This is the right half of a rover's body cover; it keeps sun, dust and showers off the electronics. One a year. It must come off sideways with the deck in place. Two wing stays stand 576 mm out on this side; their feet are unscrewed first, with the wing held up. A 24 x 2 mm rubber strip, glued inside this half along the split, laps under the left half.

Heights are from the ground, the rest from the vehicle's middle. The frame's top edge is at 474 mm: sides 565 mm out, pointed ends 915 mm out that slope back 1 in 2, and 150 mm corner radii. On the frame's top at each end stands a strut block, from 884 mm out and within 58 mm of the centreline. Four M4 tabs stand at 494 mm: on the side 430 mm fore and aft, and on each end face 200 mm out. Equipment reaches 795 mm. The deck's underside is at 899 mm.

The drill and two posts rise through the top, within 176 mm of the centreline, from 425 mm ahead to 13 mm behind. Around them a plate at 879 mm carries 5 mm foam tape, to be squeezed to about 3.5 mm.

A service panel sits on the rear face, 300 mm out at 630 mm. From there its M4 screws are, outboard and up: (-122, -110), (95, -110), (92, 98), (2, 98). The panel's corners are at (-150, -125), (110, -125), (110, 115) and (-10, 115). Hands must reach through.

It is a large, lightly loaded skin needed once a year. Vacuum-formed ABS needs one simple tool, shaped as the whole cover; the half is trimmed at the middle, 0.5 mm short of the centreline. The wall is 4 mm. Forming stretches the sheet to about 1.9 times its area, so it must start at about 8 mm. Plain ABS turns brittle in the sun, so the sheet is bought with a weatherproof ASA layer, and formed with that layer outside.

The upright walls have 3° of draft so the sheet releases. A 55 mm shoulder radius and a sloped hump with a 70 mm edge radius avoid sharp corners where the sheet would thin. The nose is rounded to 300 mm, so that it ends 879 mm out and clears the strut blocks by 5 mm. The hump lifts only the middle, to 886 mm: its underside at 882 mm presses the foam to 3.4 mm, and 13 mm remains below the deck.

The opening, 370 x 460 mm for the whole cover, runs to the split, so this half clears the posts as it slides away. It is routed after forming.

Behind the panel, a 198 x 184 mm hatch lets hands in, and its outline slants like the panel's, which laps it by at least 19 mm. Around it is material for four 5 mm holes for threaded inserts. Four slots of 4.5 x 10 mm, which lie along the lower edge, meet the frame's tabs. Round 4.5 mm holes would be too tight for a hot day: at 40 K above the workshop, ABS grows 2.3 mm more than the aluminium frame over the 860 mm between the side tabs, and the M4 screws would have 0.5 mm of play. In the slots they have 3 mm either way. They are set only snug, so that the wall can slide. On the end faces the slots free the growth along the edge, until the halves touch; for the rest, under 2 mm at each end, the thin wall bends. From the side tabs to the split this half outgrows the frame by 1.5 mm at 40 K, and has 0.5 mm of room there: from about 13 K the halves press on each other, and the walls must bow to take up the last 1 mm.

The part in build123d (millimetres):

```python
"""Right shell."""

import math
from build123d import *

SHEET_15 = 1.52
INCH = 25.4
CLEAR = {3: 3.4, 4: 4.5, 5: 5.5, 6: 6.6, 8: 9}
ROLL_Z = 436
BODY_HALF_W, BODY_NOSE, BODY_SWEEP, BODY_CORNER_R = 565, 915, 0.5, 150  # the sweep is the slope of the pointed ends
BAND_H = 3 * INCH
BAND_TOP = ROLL_Z + BAND_H / 2
SWEEP_ANGLE = math.degrees(math.atan(BODY_SWEEP))
SHELL_INSET, SHELL_NOSE_R, SHELL_DRAFT, SHELL_WALL, SHELL_GAP = 1, 300, 3, 4, 0.5  # the upright walls have draft
SHOULDER_Z, SHOULDER_R, HUMP_Z, HUMP_HALF_W, HUMP_NOSE, HUMP_SLOPE, HUMP_R = 818, 55, 886, 430, 800, 55, 70
SHELL_WELL = (370, 460)
SHELL_WELL_R = 15
SHELL_WELL_Y = -205
TAB_X = 200
TAB_Y = 430
TAB_SCREW = 20
TAB_SLOT = (10, CLEAR[4])  # along the lower edge, since hot ABS outgrows the aluminium frame
PANEL_AT, PANEL_Z = 300, 630
PANEL_SCREWS = [(-122, -110), (95, -110), (92, 98), (2, 98)]
HATCH, INSERT_D = [(-112, -98, 12), (86, -98, 12), (86, 86, 20), (0, 86, 20)], 5  # behind each rear panel
TOP = (Align.CENTER, Align.CENTER, Align.MAX)
X = Vector(1, 0, 0)
Z = Vector(0, 0, 1)


def sin(angle):
    return math.sin(math.radians(angle))


def cos(angle):
    return math.cos(math.radians(angle))


def tan(angle):
    return math.tan(math.radians(angle))


def at(point, normal=Z, across=None):
    """A place whose z is the normal of a face."""
    return Plane(point, x_dir=across, z_dir=normal).location


def outline(points, plane=Plane.XY):
    """A closed outline; a third number rounds that corner."""
    with BuildSketch(plane) as sketch:
        Polygon(*[p[:2] for p in points], align=None)
        for p in points:
            if len(p) > 2:
                fillet(sketch.vertices().sort_by_distance(p[:2])[0], p[2])
    return sketch.sketch


def drill(d, depth, places):
    with Locations(*places):
        Cylinder(d / 2, depth, align=TOP, mode=Mode.SUBTRACT)


def body_plan(half_w, nose, corner_r, nose_r, inset, z):
    """The body's six-sided plan."""
    nose, half_w = nose - inset / cos(SWEEP_ANGLE), half_w - inset
    side = nose - half_w * BODY_SWEEP
    half = [(0, -nose, nose_r - inset), (half_w, -side, corner_r - inset), (half_w, side, corner_r - inset)]
    return outline(half + [(-x, -y, r) for x, y, r in half], Plane.XY.offset(z))


def on_shell(foot, outward, z):
    """A place on the shell's drafted wall, over a point of the frame's top edge; y runs up the wall."""
    point = Vector(foot) - outward * (SHELL_INSET + (z - BAND_TOP) * tan(SHELL_DRAFT)) + Z * z
    return at(point, outward * cos(SHELL_DRAFT) + Z * sin(SHELL_DRAFT), Z.cross(outward))


TABS = {side: [on_shell(foot, outward, BAND_TOP + TAB_SCREW + 0.3) for fore in (-1, 1)
               for foot, outward in (((side * BODY_HALF_W, fore * TAB_Y), X * side), ((side * TAB_X, fore * (BODY_NOSE - TAB_X * BODY_SWEEP)), Vector(side * sin(SWEEP_ANGLE), fore * cos(SWEEP_ANGLE))))] for side in (1, -1)}
PANELS = [on_shell((side * PANEL_AT, BODY_NOSE - PANEL_AT * BODY_SWEEP), Vector(side * sin(SWEEP_ANGLE), cos(SWEEP_ANGLE)), PANEL_Z) * Pos(0, 0, SHEET_15 * (side > 0)) * Rot(0, 180 * (side > 0), 0) for side in (-1, 1)]


def panel_face(panel, point):
    """A place on the outer face of a rear panel; the second panel is the first one turned over."""
    return panel * Pos(*point, SHEET_15) if panel is PANELS[0] else panel * Pos(*point) * Rot(0, 180, 0)


def shell_form(inset, below=0):
    """The shell's outside, or the room so far inside it."""
    with BuildPart() as form:
        edge = SHELL_INSET + inset / cos(SHELL_DRAFT) - below * tan(SHELL_DRAFT)
        extrude(body_plan(BODY_HALF_W, BODY_NOSE, BODY_CORNER_R, SHELL_NOSE_R, edge, BAND_TOP - below), SHOULDER_Z - inset - BAND_TOP + below, taper=SHELL_DRAFT)
        fillet(form.faces().sort_by(Axis.Z)[-1].edges(), SHOULDER_R - inset)
        hump = body_plan(HUMP_HALF_W, HUMP_NOSE, 2 * BODY_CORNER_R, SHELL_NOSE_R, inset * tan(45 - HUMP_SLOPE / 2), SHOULDER_Z - inset)
        extrude(hump, HUMP_Z - SHOULDER_Z, taper=HUMP_SLOPE)
        fillet(form.faces().sort_by(Axis.Z)[-1].edges(), HUMP_R - inset)
        fillet(form.faces().filter_by(Axis.Z).sort_by(Axis.Z)[1].inner_wires()[0].edges(), HUMP_R / 2 + inset)
    return form.part


side = -1

panel = PANELS[side > 0]
with BuildPart() as shell:
    add(shell_form(0, -SHELL_GAP))
    add(shell_form(SHELL_WALL, 1), mode=Mode.SUBTRACT)
    split(bisect_by=Plane(X * side * SHELL_GAP, z_dir=X * side))  # each half slides off sideways
    with BuildSketch(Plane.XY.offset(HUMP_Z)):
        with Locations((0, SHELL_WELL_Y)):
            RectangleRounded(*SHELL_WELL, SHELL_WELL_R)
    extrude(amount=-2 * SHELL_WALL, mode=Mode.SUBTRACT)
    extrude(outline(HATCH, Plane(panel)), 2 * SHELL_WALL, both=True, mode=Mode.SUBTRACT)
    for tab in TABS[side]:
        with BuildSketch(Plane(tab)):
            SlotOverall(*TAB_SLOT)
        extrude(amount=2 * SHELL_WALL, both=True, mode=Mode.SUBTRACT)
    drill(INSERT_D, 3 * SHELL_WALL, [panel_face(panel, p) for p in PANEL_SCREWS])

result = shell.part
```
